- Top shell of an indoor four-rotor toy. It guards the rotors and lets blue light out. Datum: centre, floor z 0; it meets the lower shell at z 25.
- Rotor axes (±42.75, ±42.75): propellers 68.6 across, blades above z 32. Gears 9.4 across and pinions 4.1, 6.15 inboard, stand above z 27.6; the shell lifts off over them.
- Motor cans under the pinions, tops at z 26.2, must not rise.
- Light strips, 5 high, stand at radius 38 from z 25.8. Motor leads run inboard.
- Screws from below: 1.7 mm, 38 from centre on each side; 1.4 mm round each rotor at radii 7 and 34 (±60° from the outward diagonal), 39.9 (0°) and 15.4 (180°, 0.5 aside).
- Sensor hoods, 5 across, look out at z 28.4, 57 from centre.
- Canopy on z 34: screws x ±11, peg y 12, button plunger y -9. Pressed hard, the button lands on the shell beside its plunger.
- The flight board lies under the shell's deck, 57 across its ears, with sockets up to z 30.7.
- A wall pushes a guard with 30 N.
- 200,000 yearly.

The shell must pass light and survive walls, so I mould it in translucent PP, which bends before it breaks. Every channel, boss and sensor port opens downward, and the mould needs no slides.

Each guard is a hollow ring, 73.5 inside and 84.5 outside, with 0.9 mm walls. That leaves 2.4 mm round the blade tips in plan and room for the strip. Between its outer spokes it spans 68 mm: 30 x 68 / 4 = 510 N·mm on about 24 mm³ is 21 MPa, below PP's 30 or so.

Three spokes a ring, 5.3 mm wide at the cup and 6.2 at the ring, stop at z 30 to stay 2 mm under the blades. The inboard one carries the leads. Each cup's floor lies 0.2 mm over the motor can and traps it. Holes of 9.9 and 4.8 mm in that floor let the shell pass the gear and the pinion. The bosses of the 1.4 mm screws are tied to the nearest walls.

The part in CadQuery (millimetres):

```python
"""Upper frame."""

import math
import cadquery as cq

ROTOR_PITCH = 85.5
ARM = ROTOR_PITCH / math.sqrt(2)  # centre to rotor axis
SEAM = 25  # where the two frames meet
WALL = 0.9
PLATE = 0.8
PLATE_TOP = SEAM + PLATE
LEAD_IN, LEAD_IN_H = 0.3, 0.7  # at the mouths of the channels
DRAFT = 1
LEAN = math.tan(math.radians(DRAFT))
RING_OUT, RING_IN = 42.25, 36.75
RING_MID = (RING_OUT + RING_IN) / 2
RING_TOP, RING_SHOULDER = 34, 32.1
CROWN_IN, CROWN_OUT = 38.2, 40.2
RING_BLEND, SPOKE_BLEND, CUP_BLEND = 1, 0.8, 0.4
DIMPLE_D, DIMPLE_DEPTH = 1.5, 0.15
RING_SCREW_R, RING_BOSS_D, RING_PILOT_TOP = 39.9, 2.5, 31  # holds the ring's floor on the outward diagonal
SPOKE_ANGLES = (60, 180, 300)  # from the outward diagonal
SPOKE_TOP, SPOKE_BEVEL = 30, 1.4
SPOKE_W_POD, SPOKE_W_RING = 5.3, 6.2
SPOKE_SCREW_R = 34  # its pilot shows on top of each outer spoke
SPOKE_BOSS_D = 2.9
POD_BOSS_D = 3
POD_PILOT_TOP = 29.5
LUG_TOP = SEAM + 1.2
LUG_SCREW_R, LUG_SCREW_SIDE, LUG_BOSS_D = 15.4, 0.5, 2.4  # the inboard screw stands aside for the motor's leads
MODULE = 0.3
PINION_TEETH, GEAR_TEETH = 11, 30
CENTRES = MODULE * (PINION_TEETH + GEAR_TEETH) / 2
CUP_R, LOBE_R, CUP_WALL = 7, 4.85, 1.5
CUP_TOP, CUP_SHOULDER, CUP_BEVEL = 31.5, 30, 0.8
MOTOR_TOP = 26.2  # the can stands on a ledge
CUP_FLOOR = MOTOR_TOP + 0.2  # its underside keeps the motor from rising
PINION_HOLE, GEAR_HOLE = 4.8, 9.9  # the upper frame lifts off over the gearing
DECK_TOP, BRIDGE_END = 31.9, 57
PORT_D, PORT_Z = 5.1, 28.4
PLINTH_ARC, PLINTH_TIP_R, PLINTH_SLOPE = 42.7, 2.1, 12
BODY_SCREW_R, BODY_BOSS_D, BODY_PILOT = 38, 3.6, 1.35
SMALL_PILOT = 1.1
SMALL_CLEAR = 1.6
CANOPY_BASE = 22.7
CANOPY_SCREW_X, PEG_Y, PEG_D = 11, 12, 1.6
BUTTON_Y = -9
PLUNGER_HOLE = 2
STOP_RIB_T, STOP_RIB_Z, STOP_RIB_PITCH = 0.8, 31.2, 6  # under the plinth
STRIP_H = 5
KEEPER_ANGLES = (90, 150, 210, 270)  # ribs that hold a strip down
QUARTERS = (0, 90, 180, 270)


def outward(r, angles):
    """Places at that radius, with x pointing outward."""
    return [cq.Location((0, 0, 0), (0, 0, 1), angle) * cq.Location((r, 0, 0)) for angle in angles]


def rotor_axes():
    """The four rotor axes, with x pointing outward along the diagonal."""
    return outward(ARM, [45 + turn for turn in QUARTERS])


def placed(body, places):
    """A copy of the body at each place."""
    return cq.Workplane("XY").newObject([body.val().moved(place) for place in places])


def post(d, z0, z1, draft=DRAFT):
    """A round boss or hole, d across at z0, that narrows by the draft toward z1."""
    narrow = d / 2 - abs(z1 - z0) * math.tan(math.radians(draft))
    return (
        cq.Workplane("XZ")
        .polyline([(0, z0), (d / 2, z0), (narrow, z1), (0, z1)])
        .close()
        .revolve(360, (0, 0, 0), (0, 1, 0))
    )


def block(x, y, z0, z1, length, width, draft=DRAFT):
    """A rectangular rib or pocket that narrows by the draft from z0 toward z1."""
    narrow = 2 * abs(z1 - z0) * math.tan(math.radians(draft))
    return (
        cq.Workplane("XY", origin=(x, y, z0))
        .rect(length, width)
        .workplane(offset=z1 - z0)
        .rect(length - narrow, width - narrow)
        .loft()
    )


def egg(inset, z):
    """Outline of a gear cup round the rotor axis and the motor axis."""
    big, small = CUP_R - inset, LOBE_R - inset
    c = -(big - small) / CENTRES
    s = math.sqrt(1 - c * c)
    return (
        cq.Workplane("XY", origin=(0, 0, z))
        .moveTo(big * c, -big * s)
        .threePointArc((big, 0), (big * c, big * s))
        .lineTo(small * c - CENTRES, small * s)
        .threePointArc((-small - CENTRES, 0), (small * c - CENTRES, -small * s))
        .close()
    )


def spin(x, y, turn):
    """A point turned about the centre."""
    c, s = math.cos(math.radians(turn)), math.sin(math.radians(turn))
    return (x * c - y * s, x * s + y * c)


def cross(end, radius, z):
    """The four-armed area between the rings."""
    half = ROTOR_PITCH / 2 - math.sqrt(radius ** 2 - (end - ROTOR_PITCH / 2) ** 2)
    waist = (ARM - radius) / math.sqrt(2)
    outline = cq.Workplane("XY", origin=(0, 0, z)).moveTo(end, -half)
    for turn in QUARTERS:
        outline = outline.lineTo(*spin(end, half, turn)).threePointArc(spin(waist, waist, turn), spin(half, end, turn))
    return outline.close()


def star(inset, z):
    """Outline of the plinth."""
    flank = PLINTH_ARC + PLINTH_TIP_R
    tip = ROTOR_PITCH / 2 - math.sqrt(flank ** 2 - (ROTOR_PITCH / 2) ** 2)
    tip_r = PLINTH_TIP_R - inset
    touch_x = tip + (ROTOR_PITCH / 2 - tip) / flank * tip_r
    touch_y = ROTOR_PITCH / 2 / flank * tip_r
    waist = (ARM - PLINTH_ARC - inset) / math.sqrt(2)
    outline = cq.Workplane("XY", origin=(0, 0, z)).moveTo(touch_x, -touch_y)
    for turn in QUARTERS:
        outline = (
            outline
            .threePointArc(spin(tip + tip_r, 0, turn), spin(touch_x, touch_y, turn))
            .threePointArc(spin(waist, waist, turn), spin(touch_y, touch_x, turn))
        )
    return outline.close()


def spoke_width(r):
    return SPOKE_W_POD + (SPOKE_W_RING - SPOKE_W_POD) * (r - CUP_R) / (RING_IN - CUP_R)


def mouth(inset):
    """How far a channel's mouth is opened out, and the height at which its wall begins."""
    return (LEAD_IN, SEAM + LEAD_IN_H) if inset else (0, SEAM)


def spoke(r0, r1, inset=0.0):
    """A bevelled spoke along x, or with an inset the channel in it."""
    flare, foot = mouth(inset)
    sections = []
    for r in (r0, r1):
        half, top = spoke_width(r) / 2 - inset, SPOKE_TOP - inset
        bevel = SPOKE_BEVEL - inset * 0.6
        neck = half - (top - bevel - SEAM) * LEAN
        side = [*([(half + flare, SEAM)] if inset else []), (half, foot), (neck, top - bevel), (neck - bevel, top)]
        section = cq.Sketch().polygon([*side, *((-v, z) for v, z in side[::-1]), side[0]])
        if not inset:
            section = section.vertices("not <Y").fillet(SPOKE_BLEND)
        sections.append(section)
    return (
        cq.Workplane("YZ", origin=(r0, 0, 0))
        .placeSketch(sections[0], sections[1].moved(cq.Location((0, 0, r1 - r0))))
        .loft(ruled=True)
    )


def cup_reach(angle):
    """How far the cup's outside lies from the rotor axis along a spoke."""
    return CENTRES + LOBE_R if angle == 180 else CUP_R


def ring(inset=0.0):
    """A guard ring with blended bevels, or with an inset the channel in it."""
    inner, outer = RING_IN + inset, RING_OUT - inset
    shoulder, top, corner = RING_SHOULDER - inset * 0.4, RING_TOP - inset, inset * 0.45
    lean = (shoulder - SEAM) * LEAN
    flare, foot = mouth(inset)
    base = [(inner - flare, SEAM), (outer + flare, SEAM)] if inset else []
    profile = cq.Sketch().polygon([
        (inner, foot), *base, (outer, foot), (outer - lean, shoulder), (CROWN_OUT - corner, top),
        (CROWN_IN + corner, top), (inner + lean, shoulder), (inner, foot),
    ])
    if not inset:
        profile = profile.vertices("not <Y").fillet(RING_BLEND)
    return cq.Workplane("XZ").placeSketch(profile).revolve(360, (0, 0, 0), (0, 1, 0))


def outer_spokes(r):
    return outward(r, [angle for angle in SPOKE_ANGLES if angle != 180])


def pod_screws():
    """The three screws of a pod, about its rotor axis."""
    return [*outer_spokes(CUP_R), cq.Location((-LUG_SCREW_R, -LUG_SCREW_SIDE, 0))]


def upper_skin():
    """The upper frame as seen from above, still solid."""
    bevel_slope = math.degrees(math.atan(CUP_BEVEL / (CUP_TOP - CUP_SHOULDER) + LEAN))
    cup = (
        egg(0, SEAM)
        .extrude(CUP_SHOULDER - SEAM, taper=DRAFT)
        .union(egg((CUP_SHOULDER - SEAM) * LEAN, CUP_SHOULDER).extrude(CUP_TOP - CUP_SHOULDER, taper=bevel_slope))
        .faces(">Z")
        .edges()
        .fillet(CUP_BLEND)
    )

    guard = ring().union(cup)
    for angle in SPOKE_ANGLES:
        bar = spoke(cup_reach(angle) - CUP_WALL, RING_IN + WALL / 2)
        guard = guard.union(bar.rotate((0, 0, 0), (0, 0, 1), angle))
    floor = CUP_FLOOR + WALL
    recess = cq.Solid.makeLoft([
        egg(CUP_WALL, CUP_TOP).val(),
        egg(CUP_WALL + (CUP_TOP - floor) * LEAN, floor).val(),
    ])
    dimple = (
        cq.Workplane("XY", origin=(-(CROWN_IN + CROWN_OUT) / 2, 0, RING_TOP))
        .circle(DIMPLE_D / 2)
        .extrude(-DIMPLE_DEPTH)
    )
    guard = guard.cut(cq.Workplane(obj=recess)).cut(dimple)

    plinth = (
        star(0, DECK_TOP)
        .extrude(RING_TOP - DECK_TOP, taper=PLINTH_SLOPE)
        .faces(">Z")
        .edges()
        .fillet(0.5)
    )
    return (
        cross(BRIDGE_END, RING_MID, SEAM)
        .extrude(DECK_TOP - SEAM, taper=DRAFT)
        .union(placed(guard, rotor_axes()))
        .union(plinth)
    )


def upper_room():
    """The hollow of the upper frame: light channels, lead channels and the board's room."""
    guard = ring(WALL).union(egg(WALL, SEAM).extrude(CUP_FLOOR - SEAM))
    for angle in SPOKE_ANGLES:
        start = cup_reach(angle) - CUP_WALL + WALL
        passage = cq.Workplane("XY", origin=(start, 0, SEAM)).box(
            3, spoke_width(start) - 2 * WALL - 0.1, CUP_FLOOR - SEAM, centered=(True, True, False)
        )
        guard = (
            guard
            .union(spoke(start, RING_MID - 1, WALL).rotate((0, 0, 0), (0, 0, 1), angle))
            .union(passage.rotate((0, 0, 0), (0, 0, 1), angle))
        )

    # bosses for the guard screws, tied to the spoke's walls
    places = outer_spokes(SPOKE_SCREW_R)
    guard = (
        guard
        .cut(placed(block(0, 0, PLATE_TOP, SPOKE_TOP, WALL - 0.1, SPOKE_W_RING, -DRAFT), places))
        .cut(placed(post(SPOKE_BOSS_D, SPOKE_TOP, PLATE_TOP), places))
        .union(placed(post(SMALL_PILOT + 0.05, PLATE_TOP, SPOKE_TOP, 0.6), places))
    )

    # and one tied to the ring's outer wall
    guard = (
        guard
        .cut(post(RING_BOSS_D + 0.15, RING_TOP, PLATE_TOP, 0.6).translate((RING_SCREW_R, 0, 0)))
        .cut(block(RING_SCREW_R + RING_BOSS_D / 2, 0, RING_TOP, PLATE_TOP, WALL + 0.5, RING_BOSS_D - WALL, 0.6))
        .union(post(SMALL_PILOT + 0.05, PLATE_TOP, RING_PILOT_TOP, 0.6).translate((RING_SCREW_R, 0, 0)))
    )

    # bosses for the pod screws
    places = outer_spokes(CUP_R)
    guard = (
        guard
        .cut(placed(post(POD_BOSS_D, SPOKE_TOP, LUG_TOP), places))
        .cut(placed(block(-CUP_WALL / 2, 0, SPOKE_TOP, LUG_TOP, CUP_WALL, SPOKE_W_POD), places))
        .cut(placed(post(LUG_BOSS_D + 0.1, SPOKE_TOP, LUG_TOP), pod_screws()[-1:]))
        .cut(placed(block(0, -LUG_BOSS_D / 2, SPOKE_TOP, LUG_TOP, LUG_BOSS_D - 0.6, WALL + 0.5), pod_screws()[-1:]))
        .union(placed(post(SMALL_PILOT + 0.05, LUG_TOP, POD_PILOT_TOP, 0.6), pod_screws()))
    )

    keeper = block(RING_MID, 0, RING_TOP, PLATE_TOP + STRIP_H + 0.3, RING_OUT - RING_IN, WALL)
    guard = (
        guard
        .cut(placed(keeper, outward(0, [180 - angle for angle in KEEPER_ANGLES])))
        .union(cq.Workplane("XY", origin=(0, 0, CUP_FLOOR)).circle(GEAR_HOLE / 2).extrude(2 * WALL))
        .union(cq.Workplane("XY", origin=(-CENTRES, 0, CUP_FLOOR)).circle(PINION_HOLE / 2).extrude(2 * WALL))
    )

    # for a sensor hood, open below
    port = (
        cq.Workplane("YZ", origin=(BRIDGE_END - 2 * WALL, 0, 0))
        .moveTo(-PORT_D / 2 - 0.06, SEAM)
        .lineTo(PORT_D / 2 + 0.06, SEAM)
        .lineTo(PORT_D / 2, PORT_Z)
        .threePointArc((0, PORT_Z + PORT_D / 2), (-PORT_D / 2, PORT_Z))
        .close()
        .extrude(3 * WALL)
    )

    middle = (
        cross(BRIDGE_END - WALL, RING_MID, SEAM)
        .extrude(DECK_TOP - WALL - SEAM, taper=DRAFT)
        .union(star(WALL, DECK_TOP - WALL).extrude(RING_TOP - DECK_TOP, taper=PLINTH_SLOPE))
    )
    for x, y, d in (
        (CANOPY_SCREW_X, 0, SMALL_CLEAR),
        (-CANOPY_SCREW_X, 0, SMALL_CLEAR),
        (0, PEG_Y, PEG_D + 0.2),
        (0, BUTTON_Y, PLUNGER_HOLE),
    ):
        middle = middle.union(
            cq.Workplane("XY", origin=(x, y, RING_TOP - 1.5 * WALL)).circle(d / 2).extrude(3 * WALL)
        )
    for side in (-1, 1):
        middle = middle.cut(
            block(0, BUTTON_Y + side * STOP_RIB_PITCH / 2, RING_TOP, STOP_RIB_Z, 2 * CANOPY_BASE, STOP_RIB_T)
        )
    middle = middle.union(placed(port, outward(0, QUARTERS)))

    boss = post(BODY_BOSS_D + 0.2, DECK_TOP, PLATE_TOP).cut(post(BODY_PILOT + 0.08, PLATE_TOP, DECK_TOP - 1.1))
    return middle.union(placed(guard, rotor_axes())).cut(placed(boss, outward(BODY_SCREW_R, QUARTERS)))


result = upper_skin().cut(upper_room())
```
